An instrument's head rests on the flange of a lead-screw nut. If the head lands on something, the nut drops 3 mm and a switch must open. This part links nut and switch. Positions count from the screw's axis and the flange's underside.

- The flange has two M3 threads, 11.5 mm to the right, 7 mm ahead and behind.
- The switch looks down, its face 0.4 mm above the flange's underside. Its button, 36.5 mm right and 10.1 mm ahead, stands out 1.2 mm when free. Held in, the switch is closed.
- The nut drops onto a screw head of 8 mm diameter, 14.5 mm right and 3 mm down.
- Keep clear of: the turning screw, 12 mm in diameter; a plate 13 mm ahead; a rail from 29 mm right, behind the axis line; a guide block 6.3 mm down, under the switch.
- Greasy surroundings.
- 120 a year.

The striker must hold the button in while the nut is up, and let go when it drops. Screwed under the flange, a flat plate has its upper face 0.4 mm from the switch, so it presses the button in by 0.8 mm. After a 3 mm drop it is 3.4 mm away and the button is free. No bend is needed, so no bending error shifts the switching point.

A tongue 7.3 mm wide reaches 4 mm past the button's middle. It passes 0.7 mm behind the plate and 5 mm ahead of the rail.

The plate is cut out round the screw head on which the nut lands, with 0.3 mm a side. Without the cut-out it would strike that head after 1.5 mm. The cut-out opens toward the lead screw, from which the plate stays 2.2 mm away.

At 1.5 mm thick, it still clears the guide block by 1.8 mm when dropped. It is laser-cut from DC01 and zinc-plated against rust.

The part in CadQuery (millimetres):

```python
"""Nut striker. Screwed under the nut's flange, clear of the screw head on which the nut lands; its tongue holds the switch closed."""

import cadquery as cq


def both(half, middle=0):
    return (middle - half, middle + half)


SHEET = 1.5
BOARD_HOLE_D = 3.2
CORE_YS = (52, 137)
GUIDE_X = 36.5
BLOCK_TOP = 28
SADDLE_YS = (8, CORE_YS[0] - BLOCK_TOP)
LEAD_Y = 37
STRIKER_HOLES = [(11.5, y) for y in both(7)]

tongue = SADDLE_YS[1] + 0.7 - LEAD_Y

# Corners (x, y, radius)
outline = [(7.5, tongue, 1), (GUIDE_X + 4, tongue, 2), (GUIDE_X + 4, -5, 2), (24, -5, 2), (24, 11, 4), (7.5, 11, 1),
           (7.5, 3, 0.5), (11, 3, 1), (13, 4.3, 1), (19, 4.3, 4), (19, -4.3, 4), (13, -4.3, 1), (11, -3, 1), (7.5, -3, 0.5)]

striker = cq.Workplane("XY").polyline([(x, y) for x, y, radius in outline]).close().extrude(-SHEET)
for x, y, radius in outline:
    striker = striker.edges(cq.selectors.NearestToPointSelector((x, y, -SHEET / 2))).fillet(radius)

striker = striker.faces(">Z").workplane(origin=(0, 0, 0)).pushPoints(STRIKER_HOLES).hole(BOARD_HOLE_D)

result = striker
```
